In an RF vacuum capacitor, one piece carries the stationary electrode, closes the bottom of the vacuum and takes 70 A rms at 13.56 MHz, with the heat, to the live terminal. Measured up from the busbar face, it meets a terminal disc 1 mm thick with a 10 mm bore and M3 nuts on top; a collar whose floor, from 6.7 to 7.3 mm, has a 22 mm hole, and which is 42.8 mm wide inside up to about 9.6 mm and 44.8 mm from about 10.7 mm; a ceramic centring pin, 6.02 mm across, with a 1 mm flute along its side, starting at 4.3 mm; and a spiral of 0.15 mm strip, twenty turns at 0.8 mm pitch between radii of 5 and 21 mm, with its foot at 10.8 mm. The moving spiral's tips come down to 12.1 mm and must keep an even 0.25 mm from the fixed turns; the assembly passes furnaces at 900 and 800 °C, and 3,000 are needed a year.

This plate has to place a spiral exactly, seal, and conduct. Oxygen-free copper does all three and survives vacuum brazing, where the zinc in brass would boil off. It is turned, and the spiral groove is spark-eroded.

The groove is 0.18 mm wide and 0.5 mm deep, so the strip has 0.015 mm each side and the groove sets the pitch. The plate is 43 mm across, which leaves about 0.5 mm outside the last turn. A square edge of that size would not enter the collar's 42.8 mm part, so the lower edge has a 3 mm chamfer.

The pin's seat is 6.05 mm to H7 and 7 mm deep. It is blind, with 4.3 mm of copper below it, so it opens no leak, and the pin's flute lets out the gas from under the pin.

A 21.95 mm stem passes through the collar and keeps the disc 5.7 mm below it, which is room for the nuts. A 9.8 mm spigot centres the disc. Around it the stem's end gives about 300 mm² of contact for heat. The current, at 13.56 MHz, keeps to a skin about 0.02 mm deep and crosses only at the outer edge of this contact, 69 mm round, so the disc is soldered on, with no break in the solder there. Outside surfaces are silver plated after sealing.

CAD program (CadQuery, mm):

```python
"""Fixed plate. z = 0 is its grooved top face, 11.3 mm above the busbar face; the stem points down."""

import math

import cadquery as cq

PLAY = 0.05  # running fits and braze gaps, taken off the shaft
LOOSE = 0.2
FOOT_T = 1
FOOT_BORE = 10
COLLAR_T = 0.6
STEM_D, STEM_H = 22, 5.7
PLATE_D, PLATE_T, PLATE_CHAMFER = 43, 4, 3
STRIP_T = 0.15
GAP = 0.25
SPIRAL_R = 5
HALF_TURNS = 40
GROOVE_W, GROOVE_DEPTH, GROOVE_RUN_ON = 0.18, 0.5, 10  # it runs on by so many degrees past the strip's end
PIN_D = 6
PIN_SEAT = 7
PIN_METAL = 0.025  # molybdenum-manganese and nickel round the pin's brazed end
FIXED_Z = FOOT_T + STEM_H + COLLAR_T + PLATE_T
PIN_SEAT_D = PIN_D + 2 * PIN_METAL
SPIRAL_RADII = [SPIRAL_R + k * (STRIP_T + GAP) for k in range(HALF_TURNS)]


def spiral(width, run_on=0):
    """A two-centre spiral band; a second one, turned half round, runs midway between its turns."""

    def arc(k, side):
        """Start, middle and end of a half turn, on the band's inner (-1) or outer (1) side."""
        centre = -(-1) ** k * (STRIP_T + GAP) / 2
        r = SPIRAL_RADII[k] + (STRIP_T + side * width) / 2
        start = 180 * (k % 2)
        size = 180 + run_on * (k == HALF_TURNS - 1)
        angles = [math.radians(start + size * t) for t in (0, 0.5, 1)]
        return [(centre + r * math.cos(a), r * math.sin(a)) for a in angles]

    band = cq.Workplane("XY").moveTo(*arc(0, -1)[0])
    for k in range(HALF_TURNS):
        _, middle, end = arc(k, -1)
        band = band.threePointArc(middle, end)
    band = band.lineTo(*arc(HALF_TURNS - 1, 1)[2])
    for k in reversed(range(HALF_TURNS)):
        start, middle, _ = arc(k, 1)
        band = band.threePointArc(middle, start)
    return band.close()


plate = (
    cq.Workplane("XY")
    .circle(PLATE_D / 2)
    .extrude(-PLATE_T)
    .edges("<Z")
    .chamfer(PLATE_CHAMFER)
    .union(cq.Workplane("XY").circle((STEM_D - PLAY) / 2).extrude(-(FIXED_Z - FOOT_T)))
    .union(cq.Workplane("XY").circle((FOOT_BORE - LOOSE) / 2).extrude(-FIXED_Z))
    .cut(cq.Workplane("XY").circle(PIN_SEAT_D / 2).extrude(-PIN_SEAT))
    .cut(spiral(GROOVE_W, GROOVE_RUN_ON).extrude(-GROOVE_DEPTH))
)

result = plate
```
